The upright member of a load-carrying vest links the arms' cross tube to the hip belt. Heights are from the belt's lower edge, widths from the middle, depths from the member's rear face.

- Cross tube: two clamps on the rear face, centred at 385 mm and 66 mm high. Each has two M8 screws, at 360 and 410 mm, 19 mm from the middle.
- Hip band: on the rear face, four M6 screws at 42 and 102 mm, 15 mm from the middle. It must also fit 20 and 40 mm higher, for shorter backs.
- Back plate: lies 30 mm in front of the rear face, on three M5 screws in the middle, at 175, 255 and 325 mm.

With both arms stretched out under 25 kg, the clamps bend the member forwards with up to 230 N m. The wearer carries it all day, so keep it light. 100 a year.

Bending decides this part. Between the rear face and the back plate there are 30 mm, and a stock channel of 60 × 30 × 3 mm in 6061-T6 uses them all. Its section modulus at the flanges' free edges is about 1,360 mm³, so 230 N m gives 170 MPa, against a yield of roughly 270.

The channel opens towards the wearer. That puts the flat web at the back, where clamps and band bolt on, and leaves their nuts and screw heads in the hollow. The web lies near the neutral axis and sees only about 70 MPa, so it can be drilled freely.

It is sawn to 390 mm, from 28 to 418 mm high, and drilled in a jig. Four 9 mm holes take the clamps and three of 5.5 mm the plate. Twelve holes of 6.6 mm, in steps of 20 mm, give the band its three heights. It is anodised after its ends are brushed.

The model, in FreeCAD:

```python
"""Spine. A channel that opens towards the wearer; its rear face is at y = 0."""

import FreeCAD as App
import Part
from FreeCAD import Vector

CLEAR = {4: 4.1, 5: 5.5, 6: 6.6, 8: 9}  # holes for rivets and screws
TUBE_Z = 385
SOCKET_H = 66
CLAMP_X = 19
BOLT_M = 8
BOLT_Z = 25
SPINE_W, SPINE_D, SPINE_T, SPINE_Z = 60, 30, 3, (28, TUBE_Z + SOCKET_H / 2)
BAND_BOLT_X, BAND_BOLT_Z, HEIGHT_STEP = 15, (42, 102), 20  # further holes shorten the vest
PLATE_SCREW_Z = (175, 255, 325)
BAND_BOLTS = [(x, z) for x in (-BAND_BOLT_X, BAND_BOLT_X) for z in BAND_BOLT_Z]
CLAMP_BOLTS = [(x, TUBE_Z + z) for x in (-CLAMP_X, CLAMP_X) for z in (-BOLT_Z, BOLT_Z)]
SPINE_HOLES = [(x, z + k * HEIGHT_STEP, CLEAR[6]) for x, z in BAND_BOLTS for k in range(3)]
SPINE_HOLES += [(0, z, CLEAR[5]) for z in PLATE_SCREW_Z] + [(x, z, CLEAR[BOLT_M]) for x, z in CLAMP_BOLTS]

height = SPINE_Z[1] - SPINE_Z[0]
spine = Part.makeBox(SPINE_W, SPINE_D, height, Vector(-SPINE_W / 2, -SPINE_D, SPINE_Z[0]))
channel = Part.makeBox(
    SPINE_W - 2 * SPINE_T, SPINE_D, height, Vector(-SPINE_W / 2 + SPINE_T, -SPINE_T - SPINE_D, SPINE_Z[0])
)
holes = [
    Part.makeCylinder(diameter / 2, SPINE_T + 2, Vector(x, 1, z), Vector(0, -1, 0))
    for x, z, diameter in SPINE_HOLES
]
spine = spine.cut(channel).cut(Part.makeCompound(holes))

result = spine
Part.show(result)
```
